We need the mount that joins a wheel's gearmotor to the side skirt of a mower deck; 1,600 a year.

Datum: the output axis at the highest cut. The gearmotor's flat face has M8 threads 50 mm to each side and 20 mm up, and one on the centreline 55 mm down. It must also refit 25 and 45 mm higher. It has upper threads for every setting, but only the one lower thread. Its round motor, 104 mm across and centred 63 mm up, passes inward through the mount's plane.

The skirt is S235, flat from 95 mm below the axis to 3 mm above it. There it bends inward, and the deck's top lies 10 mm up. Under each upper screw a notch 22 mm wide cuts through the bend and the skirt, down to the axis's height. Lower screws also pass through the skirt.

Expect 75 N m about the axis, and 2.4 kN square to the face at each upper screw. Mud and wet grass are constant.

The upper screws lie above the deck's top, where the skirt can't hold them. A flat plate welded to the skirt's outside reaches up to them. I cut it by laser from 4.76 mm S235, which welds to the deck and is coated with it.

The plate is 124 × 102 mm. A round cut-out of 106 mm, open at the top, clears the motor by 1 mm all round and leaves an ear on each side. The higher settings lift the motor clear of it.

The two ear holes serve all three heights. The lower thread moves with the gearmotor, so the plate has three lower holes, at 55, 30 and 10 mm below the axis. All are 9 mm.

Each ear bends at the foot of the skirt's notch, 20 mm below its screw: 2,400 × 20 / (62 × 4.76² / 6) = 205 MPa, against a yield of 235. Stress peaks near the screw need a load test.

The part in build123d (millimetres):

```python
"""Motor plate."""

from build123d import *

PLATE_T = 4.76
CLEAR = {3: 3.4, 4: 4.5, 6: 6.6, 8: 9, 10: 11}
MOTOR_RISE = 63
SHIELD_D = 104
EAR_X, EAR_RISE, LOW_SCREW_DROP, EAR_R = 50, 20, 55, 12
HEIGHT_STEPS = (0, 25, 45)  # the motors go up by these for a cut of 75, 50 and 30 mm
SUB = Mode.SUBTRACT


def outline(points, plane=Plane.XY):
    """A polygon; a third number rounds that corner."""
    turn = sum(a[0] * b[1] - a[1] * b[0] for a, b in zip(points, [*points[1:], points[0]]))
    with BuildSketch(plane) as sketch:
        Polygon(*[p[:2] for p in (points if turn > 0 else points[::-1])], align=None)
        for p in points:
            if len(p) > 2 and p[2]:
                fillet(sketch.vertices().sort_by_distance((p[0], p[1], 0))[0], p[2])
    return sketch.sketch


SIDES = (-1, 1)
LOW_HOLES = [(0, rise - LOW_SCREW_DROP) for rise in HEIGHT_STEPS]
EAR_HOLES = [(side * EAR_X, EAR_RISE) for side in SIDES]

half, foot, top = EAR_X + EAR_R, -LOW_SCREW_DROP - 15, EAR_RISE + EAR_R
with BuildPart() as plate:
    with BuildSketch() as sketch:
        add(outline([(-half, foot, 10), (half, foot, 10), (half, top, EAR_R - 1), (-half, top, EAR_R - 1)]))
        with Locations((0, MOTOR_RISE)):
            Circle(SHIELD_D / 2 + 1, mode=SUB)
        fillet(sketch.vertices().group_by(Axis.Y)[-1].sort_by_distance((0, top, 0))[:2], 6)
        with Locations(*EAR_HOLES, *LOW_HOLES):
            Circle(CLEAR[8] / 2, mode=SUB)
    extrude(amount=PLATE_T)

result = plate.part
```
